Below the rollers of a solder wire feeder, a 5 mm steel tube catches the wire, and this part holds it upright on the feeder's side plate so that it can be drawn out by hand after a jam. Measured from the plate's face and from the feed roller's axis, the tube's axis stands 13.5 mm off the face and 10.2 mm in front of the roller's axis; the plate has holes for M3 screws 9 mm in front of that axis, 25 and 32 mm below it. Gears reach down to 11 mm below the axis, a wire sensor begins at 39 mm, and a moving arm passes 20 mm in front. A jam can push the tube down with 46 N. Flux dust is normal; make 300 a year.

A plain block does this: 20 x 14 x 17 mm, milled from 6061-T6 plate and anodised. It sits from 19 to 36 mm below the roller's axis, 8 mm under the gears and 3 mm above the sensor. Its front face ends 16 mm forward, short of the arm.

The tube slides in a 5.1 mm bore. An M3 thread from the free side meets that bore for a thumb screw, so no tool is needed. With a friction of 0.15 on both sides of the tube, 46 N needs 46 / 0.3 = 153 N of screw force. That is about 0.09 N·m, within reach of fingers.

Two M3 threads in the back stop the block from turning. They are 6 deep plus run-out, which leaves over 3 mm of metal before the tube's bore. The wall in front of the bore is also just over 3 mm.

The part in CadQuery (millimetres):

```python
"""Outlet block."""

import cadquery as cq

ROD_D = 5
WIRE_AT = (-13.5, -10.2)
OUTLET_SCREWS = [(-9, -25), (-9, -32)]
THUMB_Z = -27
PITCH = {3: 0.5}


def tapped(plane, points, d, depth):
    """A blind thread with its tap drill's run-out."""
    thread = plane.pushPoints(points).circle(d / 2).extrude(-depth)
    drill = plane.pushPoints(points).circle((d - PITCH[d]) / 2).extrude(-(depth + 3 * PITCH[d]))
    return thread.union(drill)


block = (
    cq.Workplane("XY", origin=(-10, -9, -36))
    .rect(20, 14)
    .extrude(17)
    .edges("|Z")
    .fillet(1)
)
wire = cq.Workplane("XY", origin=(*WIRE_AT, -36)).circle((ROD_D + 0.1) / 2).extrude(17)
thumb = cq.Workplane("YZ", origin=(-20, WIRE_AT[1], THUMB_Z)).circle(3 / 2).extrude(20 + WIRE_AT[0])

result = block.cut(wire).cut(tapped(cq.Workplane("YZ"), OUTLET_SCREWS, 3, 6)).cut(thumb)
```
